Job: close the back of a motor and carry the fixed half of its holding brake, which should come away with the cover for service. 20,000 a year, indoor use, IP40.

Measure rearward from the joint with the rear bell. The bell is 86 mm square with relieved corners and 58 mm flats. It has a 79.95 mm spigot, 1.5 mm high, and M4 threads at (24.5, 39) and its quarter turns, with x to the right and y up when you look rearward. The brake body has a 69.8 mm flange whose back must sit at 32.5 mm. It is 72 mm across ahead of that, and has four M3 threads on a 38 mm circle, on the diagonals. It passes 4 N m into the cover.

On top, a cable outlet sits 43 mm above the axis, with two M2.5 screws 21 mm apart at 23 mm depth. Its rubber sleeve, 12 x 8 mm with 2.5 mm corners, enters at 29 mm. You have 50 mm of length, and no screw may stand out behind.

The brake's air gap depends on how true and how deep its seat lies, so the cover is a die casting in A380 with the joint, socket and seat turned afterwards. The 80 mm socket has 0.05 mm of play on the bell's spigot and is 2.5 mm deep, so the flat joint seats first.

The brake body lies in a 70 mm recess, 1.5 mm deep, on a 3 mm floor. That makes the cover 35.5 mm long. Countersunk M3 holes from behind hold the body, and each screw sees 4,000 / (4 × 19) = 53 N from the brake torque.

The M4 screw heads sit in corner notches 7 mm deep. The two ears of each side differ: one takes the screw, and the other is cored out to keep the wall even.

The top seat is faced at 43 mm, with a milled window for the sleeve. It opens beside the brake body, so the leads drop straight in.

CAD program (CadQuery, mm):

```python
"""Brake cover. Carries the brake's poles, magnet and coil on its floor, and comes off with them and their cable.

z = 0 is the joint with the rear bell, z points forward, so depths are negative, and y is up.
STACK_FRONT, STACK_REAR, COVER_FRONT and BRAKE_HOOD_Z count from the motor's mounting face, 127.5 mm ahead of the joint.
"""

import math
import cadquery as cq

FRAME = 86
LENGTH = 163
FLAT = 58  # width of each side between the corner reliefs
EAR_R, RELIEF_R = 4, 7  # the relief clears the head of an M6 cap screw
FRONT_BELL_L, REAR_BELL_L = 20, 20.5
SHEET, STATOR_SHEETS = 0.5, 174  # the stator's sheets, whose stack lies between the two bells
STACK_L = SHEET * STATOR_SHEETS
STACK_FRONT = -FRONT_BELL_L
STACK_REAR = STACK_FRONT - STACK_L
COVER_FRONT = STACK_REAR - REAR_BELL_L
COVER_L = LENGTH + COVER_FRONT
TIE_AT, TIE_HOLE = (24.5, 39), 4.5  # one ear of each side takes a screw, like a pinwheel
NOTCH_R = 4.5
REAR_NOTCH = 7
SEAM = 0.5  # the chamfer of each casting at its joints
DRAFT_OUT = 0.7
DRAFT_IN = 1.5
STOCK, LEAD_IN, ROOT_R, EDGE_R = 0.5, 0.5, 1.5, 1
COVER_ROOM_R = 39.6
SCALLOP_AT, SCALLOP_R = (-21.6, 35.4), 5  # cores out the ears that take no screw
COVER_FLOOR = 33
COVER_RELIEF_D = 28
DECK_D = 80
DECK_SOCKET = 2.5
BRAKE_SEAT = 32.5
BRAKE_SEAT_D = 70
BRAKE_SEAT_DEEP = 1.5
BRAKE_PCD, BRAKE_HOLE = 38, 3.4
PAD_W = 30
SHOULDER_R = 0.4
BRAKE_HOOD_Z = -150.5
HOOD_SCREW_X = 10.5
WINDOW_W, WINDOW_L, WINDOW_R, WINDOW_DEEP, WINDOW_Z = 12, 8, 2.5, 5, -6  # the leads' way through the casting
HOUSING_SCREW = (2.5, 8, 5, 2.1, 1.1)  # ISO 7045
BRAKE_SCREW = (3, 8, 6.72, 2)  # ISO 10642: thread, length, head, hexagon socket


def tan(degrees):
    return math.tan(math.radians(degrees))


def turned(point, degrees):
    """A point of the section, turned about the shaft."""
    c, s = math.cos(math.radians(degrees)), math.sin(math.radians(degrees))
    return (point[0] * c - point[1] * s, point[0] * s + point[1] * c)


def pattern(point, count, start=0):
    return [turned(point, start + 360 * k / count) for k in range(count)]


TIE_HOLES = pattern(TIE_AT, 4)
BRAKE_HOLES = pattern((BRAKE_PCD / 2, 0), 4, 45)
FRAME_CORNERS = [(*turned(p, 90 * k), r) for k in range(4) for p, r in (((FRAME / 2, FLAT / 2), EAR_R), ((FLAT / 2, FLAT / 2), RELIEF_R), ((FLAT / 2, FRAME / 2), EAR_R))]


def rounded_outline(corners):
    """A polygon of (x, y, radius) corners."""
    outline = cq.Wire.makePolygon([cq.Vector(x, y) for x, y, _ in corners], close=True)
    for radius in sorted({c[2] for c in corners} - {0}):
        outline = outline.fillet2D(radius, [v for v in outline.Vertices() if any(c[2] == radius and math.dist(c[:2], v.toTuple()[:2]) < 1e-6 for c in corners)])
    return outline


def revolved(corners):
    """A round body about z from its half section: (r, z) or (r, z, radius) corners."""
    section = cq.Sketch().face(rounded_outline([(*c, 0)[:3] for c in corners]))
    return cq.Workplane("XZ").placeSketch(section).revolve(360, (0, 0, 0), (0, 1, 0))


def drafted(outline, start, end, angle, tip=0):
    """An outline drawn from height start to height end, narrowing by the draft angle; tip rounds the far edge."""
    body = cq.Workplane("XY").add(outline).toPending().extrude(end - start, taper=angle).translate((0, 0, start))
    if tip:
        body = body.faces(">Z" if end > start else "<Z").edges().fillet(tip)
    return body


def front_seam():
    """The chamfered front of the rear bell and of the cover, which lies ahead of the die's parting."""
    return drafted(rounded_outline(FRAME_CORNERS), -SEAM, STOCK, 45)


def pad_stock(end):
    """The raised seat of a top housing, as cast."""
    return (
        cq.Workplane("XY", origin=(0, FRAME / 2, -SEAM))
        .rect(PAD_W, 2 * (STOCK - end * tan(DRAFT_OUT)))
        .extrude(end + SEAM, taper=DRAFT_OUT)
    )


def hood_seat_cuts(z):
    """Faces the seat of a top housing, mills the window for its leads, and drills two M2.5 holes."""
    seat = cq.Workplane("XZ", origin=(0, FRAME / 2, z))
    face = seat.rect(2 * PAD_W, FRAME).extrude(-2)
    window = (
        cq.Workplane("XZ", origin=(0, FRAME / 2, z + WINDOW_Z))
        .rect(WINDOW_W, WINDOW_L)
        .extrude(WINDOW_DEEP)
        .edges("|Y")
        .fillet(WINDOW_R)
    )
    screws = (
        cq.Workplane("XZ", origin=(0, FRAME / 2, z))
        .pushPoints([(-HOOD_SCREW_X, 0), (HOOD_SCREW_X, 0)])
        .circle(HOUSING_SCREW[0] / 2)
        .extrude(7)
    )
    return face, window, screws


def brake_cover_casting():
    """As it leaves the die; z = 0 is the joint with the rear bell, and the die parts at the foot of its chamfer."""
    x, y = TIE_AT
    notch = rounded_outline([(x - NOTCH_R, y - NOTCH_R, NOTCH_R), (FRAME, y - NOTCH_R, 0), (FRAME, FRAME, 0), (x - NOTCH_R, FRAME, 0)])
    seat, floor, ledge = REAR_NOTCH - COVER_L, STOCK - BRAKE_SEAT, BRAKE_SEAT_DEEP - BRAKE_SEAT
    recess, relief = BRAKE_SEAT_D / 2 - STOCK, COVER_RELIEF_D / 2

    cover = (
        drafted(rounded_outline(FRAME_CORNERS), -SEAM, -COVER_L, DRAFT_OUT, EDGE_R)
        .union(front_seam())
        .union(pad_stock(EDGE_R - COVER_L))
    )
    notch_core = drafted(notch, -COVER_L, seat, DRAFT_IN, 0.3)
    for k in range(4):
        cover = cover.cut(notch_core.rotate((0, 0, 0), (0, 0, 1), 90 * k))
    cover = cover.cut(revolved([(0, STOCK), (COVER_ROOM_R, STOCK), (COVER_ROOM_R + ledge * tan(DRAFT_IN), ledge, EDGE_R), (recess, ledge), (recess - LEAD_IN, floor),
                                (relief, floor), (relief - LEAD_IN, -COVER_FLOOR), (0, -COVER_FLOOR)]))
    end = ledge + ROOT_R
    scallop = revolved([(0, STOCK), (SCALLOP_R, STOCK), (SCALLOP_R - (STOCK - end) * tan(DRAFT_IN), end, EDGE_R), (0, end)])
    for px, py in pattern(SCALLOP_AT, 4):
        cover = cover.cut(scallop.translate((px, py, 0)))
    return cover


r, seat, ledge = DECK_D / 2, BRAKE_SEAT_D / 2, BRAKE_SEAT_DEEP - BRAKE_SEAT
cover = (
    brake_cover_casting()
    .cut(revolved([(0, -DECK_SOCKET), (r, -DECK_SOCKET, SHOULDER_R), (r, -LEAD_IN), (r + LEAD_IN, 0), (FRAME, 0), (FRAME, 2), (0, 2)]))
    .cut(revolved([(0, -BRAKE_SEAT), (seat, -BRAKE_SEAT, SHOULDER_R), (seat, ledge - LEAD_IN), (seat + LEAD_IN, ledge), (0, ledge)]))
    .copyWorkplane(cq.Workplane("XY"))
    .pushPoints(TIE_HOLES)
    .hole(TIE_HOLE)
    .copyWorkplane(cq.Workplane(cq.Plane((0, 0, -COVER_L), (1, 0, 0), (0, 0, -1))))
    .pushPoints(BRAKE_HOLES)  # ISO 10642 M3
    .cskHole(BRAKE_HOLE, BRAKE_SCREW[2], 90, COVER_L - BRAKE_SEAT)
)
for tool in hood_seat_cuts(BRAKE_HOOD_Z - COVER_FRONT):
    cover = cover.cut(tool)

result = cover
```
